A robot's shoulder motor drives the arm's shaft through one pair of spur gears. The small gear exists; design the large one.

- Small gear: module 1.5, 30 teeth, 20° pressure angle, 12 mm wide, hardened steel. Its teeth are 0.15 mm thin.
- Distance between the axes: 56.25 mm, and it may stray by 0.1 mm.
- Shaft: 20 mm, with a key 6 x 6 x 10 mm sunk 3.5 mm deep. The gear sits between a spacer and a circlip that are 12 mm apart.
- Torque on the shaft: 12.8 N m lasting, 21 N m at peak.
- Speed: 10 rpm, to and fro over less than one turn, so the same teeth always work.
- A waving arm must not rattle.
- The shaft goes in before the gear, which is pushed on from behind.

The axes fix the ratio: 2 x 56.25 / 1.5 - 30 = 45 teeth, so the torque rises by half.

At peak, 21 N m on a pitch radius of 33.75 mm puts 622 N on a tooth. At the root that is about 622 / (12 x 1.5 x 0.4) = 86 MPa, always on the same teeth. Acetal would tire; C45 with induction-hardened teeth won't wear noticeably.

The blank is turned, 12 mm wide, and the teeth are hobbed to full thickness, 2.36 mm on the pitch circle. If they were 0.15 mm thin like the partner's, that would add up to 0.3 mm of backlash: the arm would be loose by 0.5°, over 4 mm at a hand half a metre out, and could rattle as it waves. Axes that stray by 0.1 mm change the backlash by only 0.07, so the partner's thin teeth alone keep it between 0.08 and 0.22 mm, and the pair doesn't jam. That halves the play; whether the wave is quiet, the first arm must show.

The keyway is broached before hardening and reaches 12.8 mm from the centre. The key's ends are round, so its straight flanks bear on only 4 mm of length, 2.5 mm high in the gear: 2100 / (4 x 2.5) = 210 MPa at peak, which C45 stands, since it yields above 300. The bore is ground to 20 mm after hardening, since heat moves it. A 0.6 mm chamfer on one side leads it onto the shaft. The disc stays solid.

The part in CadQuery (millimetres):

```python
"""Gear."""

import math
import cadquery as cq

MAIN = (20, 42, 12)
MODULE = 1.5
GEAR_TEETH = 45
GEAR_W = 12
BACKLASH = 0  # full teeth: the small gear's thin ones give the pair its play
KEY = (6, 10, 3.5, 2.8)


def gear_outline(teeth):
    """Involute spur teeth, 20 degrees, with a tooth on +x."""
    pitch = MODULE * teeth / 2
    base, tip, root = pitch * math.cos(math.radians(20)), pitch + MODULE, pitch - 1.25 * MODULE
    involute = lambda r: math.sqrt(max((r / base) ** 2 - 1, 0)) - math.acos(min(base / r, 1))
    half = lambda r: math.pi / 2 / teeth - BACKLASH / 2 / pitch + involute(pitch) - involute(r)
    polar = lambda r, a: (r * math.cos(a), r * math.sin(a))
    radii, foot = [root + 0.3 + (tip - root - 0.3) * k / 5 for k in range(6)], half(root) + 0.2 / root
    outline = cq.Workplane("XY").moveTo(*polar(root, -foot))
    for a in (2 * math.pi * k / teeth for k in range(teeth)):
        rising = [polar(r, a - half(r)) for r in radii]
        falling = [polar(r, a + half(r)) for r in reversed(radii)]
        outline = (
            outline.lineTo(*rising[0])
            .spline(rising[1:], includeCurrent=True)
            .threePointArc(polar(tip, a), falling[0])
            .spline(falling[1:], includeCurrent=True)
            .lineTo(*polar(root, a + foot))
            .threePointArc(polar(root, a + math.pi / teeth), polar(root, a + 2 * math.pi / teeth - foot))
        )
    return outline.close()


JOURNAL_R = MAIN[0] / 2
GEAR_LEAD = 0.6  # leads the gear onto its shaft

keyway = cq.Workplane("XY").box(JOURNAL_R + KEY[3], KEY[0], 4 * GEAR_W, centered=(False, True, True))

result = (
    gear_outline(GEAR_TEETH)
    .extrude(GEAR_W)
    .faces(">Z")
    .workplane()
    .hole(MAIN[0])
    .faces(">Z")
    .edges(cq.selectors.RadiusNthSelector(0))
    .chamfer(GEAR_LEAD)
    .cut(keyway)
)
```
